Please design the vertical shaft that joins a small drone's crown gear to its propeller hub. Heights are from the motor's axis, z up.

It runs in two bronze bushes of 2.04 mm bore, at z -6.3 to -3.8 and z 2.6 to 5.1. The plastic gear, of 1.98 mm bore, sits between them, from z -3.6 to 2.55, and is pressed on from below before the shaft goes into the arm. The shaft then rises through the upper bush, and only after that is the plastic hub pressed on, from z 6.6 up to at most 10.5. The hub's bore will be made to suit you.

At full power the shaft turns at 9,300 rpm, carries 6.4 mN m and lifts 0.8 N. Neither press fit may slip. We use 400,000 a year, outdoors in dry weather.

Two plastic parts must grip this shaft, yet one gripping zone has to pass through a bush first. That settles the shape.

The body is 2 mm in diameter, for a running fit of 0.04 mm in the bushes. From z 6.6 up the end is reduced to 1.8 mm. A knurl there stays below the bush's bore and cannot score it on the way through. The gear's seat is knurled on the full 2 mm, since it never enters a bush.

The torque is no issue: 6.4 N mm on 1.8 mm gives 16 x 6.4 / (π x 1.8³) = 5.6 MPa in shear.

The shaft is 16.1 mm long, from z -5.9 to 10.2, with 0.25 mm chamfers to lead it into bushes, gear and hub. At 400,000 a year it is cut from stainless wire and formed in a header, which makes the reduced end without chips. 304 needs no plating.

The model, in CadQuery:

```python
"""Rotor shaft. Knurled where the crown gear and the hub sit; the knurls are drawn plain."""

import cadquery as cq

SHAFT_D, SHAFT_LOW, SHAFT_TOP, SHAFT_END = 2, -5.9, 10.2, 1.8  # the end is reduced, so that its knurl passes the bush
HUB_LOW = 6.6


def turned(profile):
    return cq.Workplane("XZ").polyline(profile).close().revolve(360, (0, 0, 0), (0, 1, 0))


def shaft_profile():
    r, end, edge = SHAFT_D / 2, SHAFT_END / 2, 0.25
    return [(0, SHAFT_LOW), (r - edge, SHAFT_LOW), (r, SHAFT_LOW + edge), (r, HUB_LOW - edge), (end, HUB_LOW), (end, SHAFT_TOP - edge), (end - edge, SHAFT_TOP), (0, SHAFT_TOP)]


result = turned(shaft_profile())
```
